- Covers a low radio housing on a vehicle's deck and carries two payload rails on top. One per vehicle, 12 a year.
- Datum: x from the middle, y along the vehicle.
- The housing is a frame of bars, 330 mm wide outside and from y -180 to 436. The side bars are 28 mm wide, the end bars 12 mm. The side bars have recesses 18 mm deep: outside at y -180 to -139, -35 to 5, 311 to 351 and 387 to 427; inside at y -89 to -41, 11 to 49 and 72 to 268.
- M5 screws hold the lid down through the bars: at x ±151, y -100, 60, 280 and 369; and at x ±115, y -174 and 430.
- The rails are 40 mm wide and stiff, with middles at x ±70. M8 screws from below enter their slot nuts at y -130, 130 and 390.
- Payload: 50 kg, with jolts to three times its weight.
- Rain, sun, and hands on its edges.

Between the side bars the lid spans 274 mm, and 310 mm at their inside recesses, where each rail's middle stands 85 mm in from its bar. At three times its weight the payload puts about 750 N on each rail, so the bending moment is 750 x 85 = 64 N m. With the payload near the middle, the rails spread it over at least 390 mm of length. A 5 mm plate then sees about 39 MPa, a fifth of the yield strength of 5052-H32, so it needs no ribs.

The plate is flat, 330 x 616 mm, flush with the bars except at their outside recesses, which it overhangs by 18 mm, with 2 mm corners. Laser cutting makes the outline and all the holes at once: twelve of 5.5 mm for the M5 screws and six of 9 mm for the M8 ones. Those clearances take up small errors in the bars and rails. Left square, the cut edges would be sharp to the hands that meet them, also from below where the lid overhangs the recesses. A router therefore takes 0.3 mm off the outline's edges, above and below.

The model, in build123d:

```python
"""Housing lid."""

from build123d import *

CLEAR = {3: 3.4, 4: 4.5, 5: 5.5, 6: 6.6, 8: 9, 10: 11, 12: 13.5, 16: 16.5}
PLATE_T = 5
EDGE_BREAK = 0.3  # taken off the outline's edges, where a hand meets them
BOX_HALF = 165
BOX_Y = (-180, 436)
BOX_SIDE_W = 28
BOX_END_W = 12
BOX_SIDE_SCREW_Y, BOX_END_SCREW_X = (-100, 60, 280, 369), 115
RAIL_X = 70
RAIL_SCREW_Y = (-130, 130, 390)
BOX_SIDE_X, BOX_END_Y = BOX_HALF - BOX_SIDE_W / 2, (BOX_Y[0] + BOX_END_W / 2, BOX_Y[1] - BOX_END_W / 2)
BOX_SCREWS = [(s * BOX_SIDE_X, y) for s in (-1, 1) for y in BOX_SIDE_SCREW_Y] + [(s * BOX_END_SCREW_X, y) for s in (-1, 1) for y in BOX_END_Y]
RAIL_SCREWS = [(s * RAIL_X, y) for s in (-1, 1) for y in RAIL_SCREW_Y]


def outline(points, plane=Plane.XY, edge=0.0):
    """A closed sketch through (u, v) or (u, v, corner radius). Square outside corners off the axis are broken by edge."""
    spots = [Vector(p[0], p[1]) for p in points]
    sense = sum(a.cross(b).Z for a, b in zip(spots, spots[1:] + spots[:1]))
    path = []
    for k, here in enumerate(spots):
        before, after = (here - spots[k - 1]).normalized(), (spots[(k + 1) % len(spots)] - here).normalized()
        square = abs(before.dot(after)) < 1e-6 and before.cross(after).Z * sense > 0
        path += [here - before * edge, here + after * edge] if edge and square and here.X > 0 and len(points[k]) == 2 else [here]
    with BuildSketch(plane) as sketch:
        Polygon(*path, align=None)
        for point, spot in zip(points, spots):
            if len(point) > 2 and point[2]:
                fillet(sketch.vertices().sort_by_distance(spot)[0], point[2])
    return sketch.sketch


def panel(half, front, rear, radius):
    return [(-half, front, radius), (half, front, radius), (half, rear, radius), (-half, rear, radius)]


def holes(points, diameter, plane=Plane.XY, depth=None):
    with Locations(*[plane.location * Pos(*p) for p in points]):
        Hole(diameter / 2, depth)


with BuildPart() as lid:
    extrude(outline(panel(BOX_HALF, *BOX_Y, 2)), PLATE_T)
    chamfer(lid.edges().group_by(Axis.Z)[0] + lid.edges().group_by(Axis.Z)[-1], EDGE_BREAK)
    holes(BOX_SCREWS, CLEAR[5])
    holes(RAIL_SCREWS, CLEAR[8])

result = lid.part
```
